This part joins a satellite antenna to the top of its mast on a survey drone. The antenna is a disc 62 mm across with a flat underside, weighs 32 g and is glued down. Its 3 mm cable leaves downward, 10 mm from the centre. The mast is a carbon tube of 6 mm outside diameter, square to the disc and on its axis, also glued. A 3 g landing puts about 1 N on the joint, and the antenna gets knocked in the van. Keep weight low, since it sits at the end of a long mast. The yearly number is 60.

Weight at the mast's tip counts more than strength here, so the shape is a thin dish with a short socket, printed in PA12. Nylon doesn't shield the antenna, and it takes knocks without breaking.

The dish matches the antenna at 62 mm, so its whole underside is glued and no edge hangs free. It is 4 mm thick in the middle, 3 mm near the rim and 1 mm at the very edge, because bending falls off outward.

The socket is 12 mm deep, twice the tube's diameter, to keep the antenna square. Its 6.2 mm bore leaves 0.1 mm all round for glue and ends blind on the dish, which sets the height. Outside it tapers from 12 mm at the dish to 8.8 mm at the mouth, with most material where a knock bends it.

A 4 mm hole, 10 mm from the centre, passes the cable just outside the socket's root.

CAD program (build123d, mm):

```python
"""Mast dish."""

from build123d import *

MAST_D = 6
DISC_R = 31
DISH_H = 4
UP = (0, 0, 1)
STANDING = (Align.CENTER, Align.CENTER, Align.MIN)


def facing(point, way, across=None):
    """The place at a point whose z runs that way."""
    return Plane(point, x_dir=across, z_dir=way).location


def outline(points, plane=Plane.XZ, radius=0):
    """A sketch through the points, with all its corners rounded to the radius."""
    with BuildSketch(plane) as sketch:
        with BuildLine():
            Polyline(*points, close=True)
        make_face()
        if radius:
            fillet(sketch.vertices(), radius)
    return sketch.sketch


def boss(d, start, way, length, mode=Mode.ADD):
    with Locations(facing(start, way)):
        Cylinder(d / 2, length, align=STANDING, mode=mode)


def hole(d, start, way, depth):
    boss(d, start, way, depth, Mode.SUBTRACT)


with BuildPart() as dish:
    revolve(outline([(0, 0), (MAST_D / 2 + 0.1, 0), (MAST_D / 2 + 0.1, -12), (4.4, -12), (6, 0), (DISC_R - 3, 1), (DISC_R, DISH_H - 1), (DISC_R, DISH_H), (0, DISH_H)]), Axis.Z)
    hole(4, (10, 0, 0), UP, DISH_H)

result = dish.part
```
